- This piece backs one upright edge of a bonded bus windscreen. Each bus has a screen at both ends, so 800 are needed a year.
- Datum: bus centreline for x, road for z.
- The glass edge runs through (681, 992), (749, 1212), (774, 1560) and (774, 2100). That edge leans back about 7°, and the skin there is turned about 30° toward the flank.
- Adhesive needs a bed 32 wide, 17 below the skin.
- Steel stay plates, 8 thick, meet its back with their tops at z = 972, 1780, 1861 and 1979.
- Load: half of a 30 kg pane at 5 g, about 735 N spread along it. The glass edge should move less than 1 mm.
- Damp behind the glass; coated together with the frame.

The glass edge is nearly straight above and curls inward below. I follow it with one length of 40 x 25 x 3 box section in S355, a little under 1.2 m long, with a bend of R2000 and a tighter one of R500 near the foot.

Both bends lie in one plane. That keeps the bending simple, and it makes the post symmetric about that plane. Turned over, the same piece fits the other side of the screen, so there is no left and right.

The 40 face looks at the glass. The tube's rolled corners, about 6 in radius, leave 28 of it flat, so the 32 bed runs 2 onto each corner. The face falls away by only 0.3 there, which the adhesive fills. The 25 depth does the bending work. Between the stays at 972 and 1780 the leaning span is 824 mm, and the section's 29,400 mm⁴, rolled corners included, lets it bow about 0.87 mm under 735 N, inside the limit. Stress is only about 32 MPa, so stiffness and bed width set the size.

CAD program (CadQuery, mm):

```python
"""Screen post, drawn in the plane of its bends: x runs up the post, and z points out to the glass.
The origin lies 29.5 behind the skin, from the point of the glass edge that is 1100 above the road. The tube's rolled corners are drawn sharp."""

import math
import cadquery as cq

AXLE_Y = 1875
HUB_Z = 357
ARCH_R = 432
FLANK_X = 922
FLARE, FLARE_R = 58, (450, 610, 670)  # radius of the lip, and of the foot beside and above the wheel
END_ROWS = [  # height, half length, sweep-back at SWEEP_X, corner radius
    (100, 2771, 113, 170), (340, 2772, 113, 170), (500, 2772, 113, 155), (610, 2770, 113, 142), (680, 2751, 115, 135),
    (765, 2712, 118, 128), (876, 2671, 120, 120), (992, 2652, 120, 112), (1210, 2632, 119, 100), (1600, 2586, 108, 90),
    (2000, 2514, 84, 90), (2200, 2474, 72, 76), (2300, 2453, 68, 56), (2700, 2370, 60, 56)]
SWEEP_X = 700
ROOF_Z, ROOF_DROP, ROOF_END, ROOF_CROWN, BROW_R = 2536, 230, 2400, 96, 140
SEAM_X = 774  # between roof or screen and the side covers
SCREEN_EDGE = [(560, 488), (636, 512), (757, 557), (860, 618), (992, 681), (1090, 721), (1212, 749), (1400, 769), (1560, SEAM_X), (2300, SEAM_X)]  # z, x
SCREEN_BOX = (40, 25, 3)
POST_LINE = [(668, 955), (746, 1150, 500), (SEAM_X, 1470, 2000), (SEAM_X, 2090)]  # x, z, radius


def ease(t):
    t = min(max(t, 0), 1)
    return t * t * (3 - 2 * t)


def read_off(rows, at):
    """The values of a table between its rows, on a smooth curve that doesn't overshoot them."""
    at = min(max(at, rows[0][0]), rows[-1][0])
    k = min(sum(row[0] <= at for row in rows), len(rows) - 1) - 1
    before, a, b, after = rows[max(k - 1, 0)], rows[k], rows[k + 1], rows[min(k + 2, len(rows) - 1)]
    span = b[0] - a[0]
    t, values = (at - a[0]) / span, []
    for i in range(1, len(a)):
        rate = (b[i] - a[i]) / span
        near = [(q[i] - p[i]) / (q[0] - p[0]) if p is not q else rate for p, q in ((before, a), (b, after))]
        start, end = (2 * r * rate / (r + rate) if r * rate > 0 else 0 for r in near)
        values.append(a[i] + (b[i] - a[i]) * t * t * (3 - 2 * t) + span * t * (1 - t) * ((1 - t) * start - t * end))
    return values


def blend(a, b, radius):
    """The distance from two faces whose common edge is rounded."""
    return math.hypot(max(a + radius, 0), max(b + radius, 0)) + min(max(a, b) + radius, 0) - radius


def outside(x, y, z):
    """How far a point lies outside the body: flank with its flare, swept end and crowned roof, rounded into each other."""
    x, y = abs(x), abs(y)
    reach, sweep, radius = read_off(END_ROWS, z)
    from_hub = math.hypot(y - AXLE_Y, max(z - HUB_Z, 0))
    foot = FLARE_R[1] + (FLARE_R[2] - FLARE_R[1]) * ease((z - HUB_Z) / ARCH_R)
    flank = x - FLANK_X - FLARE * ease((foot - from_hub) / (foot - FLARE_R[0]))
    end = y - reach + sweep * ((x / SWEEP_X) ** 2 + (x / SWEEP_X) ** 4) / 2
    roof = z - ROOF_Z + ROOF_DROP * (y / ROOF_END) ** 5 + ROOF_CROWN * (x / SEAM_X) ** 3.5
    return blend(flank, blend(end, roof, BROW_R), radius)


def on_end(x, z):
    """Where a line along y from inside the body leaves it, and the normal there."""
    y = 2000
    for _ in range(300):
        miss = outside(x, y, z)
        if abs(miss) < 1e-4:
            break
        y -= 0.7 * miss
    normal = cq.Vector(
        outside(x + 0.1, y, z) - outside(x - 0.1, y, z),
        outside(x, y + 0.1, z) - outside(x, y - 0.1, z),
        outside(x, y, z + 0.1) - outside(x, y, z - 0.1))
    return cq.Vector(x, y, z), normal.normalized()


def screen_x(z):
    return read_off(SCREEN_EDGE, z)[0]


def post_plane():
    (low, _), (top, _), (_, normal) = (on_end(screen_x(z), z) for z in (1100, 2030, 1740))
    along = (top - low).normalized()
    return cq.Plane(origin=low, xDir=along, normal=normal - along * normal.dot(along))


def on_plane(plane, x, z):
    normal = plane.zDir
    return cq.Vector(x, (plane.origin.dot(normal) - x * normal.x - z * normal.z) / normal.y, z)


def bent_path(points, radii):
    """Lines through the points, with an arc at each corner between the ends."""
    line = cq.Workplane("XY").moveTo(points[0].x, points[0].y)
    for before, at, after, radius in zip(points, points[1:], points[2:], radii):
        into, out = (at - before).normalized(), (after - at).normalized()
        turn = into.getAngle(out)
        leg = radius * math.tan(turn / 2)
        start, end = at - into * leg, at + out * leg
        middle = at + (out - into).normalized() * (radius * (1 / math.cos(turn / 2) - 1))
        line = line.lineTo(start.x, start.y).threePointArc((middle.x, middle.y), (end.x, end.y))
    return line.lineTo(points[-1].x, points[-1].y).wire()


POST_PLANE = post_plane()
corners = POST_LINE[::-1]
points = [POST_PLANE.toLocalCoords(on_plane(POST_PLANE, c[0], c[1])) for c in corners]
path = bent_path(points, [c[2] for c in corners[1:-1]])

width, height, wall = SCREEN_BOX
along = (points[1] - points[0]).normalized()
section = cq.Plane(origin=(points[0].x, points[0].y, 0), xDir=cq.Vector(0, 0, 1).cross(along), normal=along)

result = (
    cq.Workplane(section)
    .rect(width, height)
    .rect(width - 2 * wall, height - 2 * wall)
    .sweep(path)
)
```
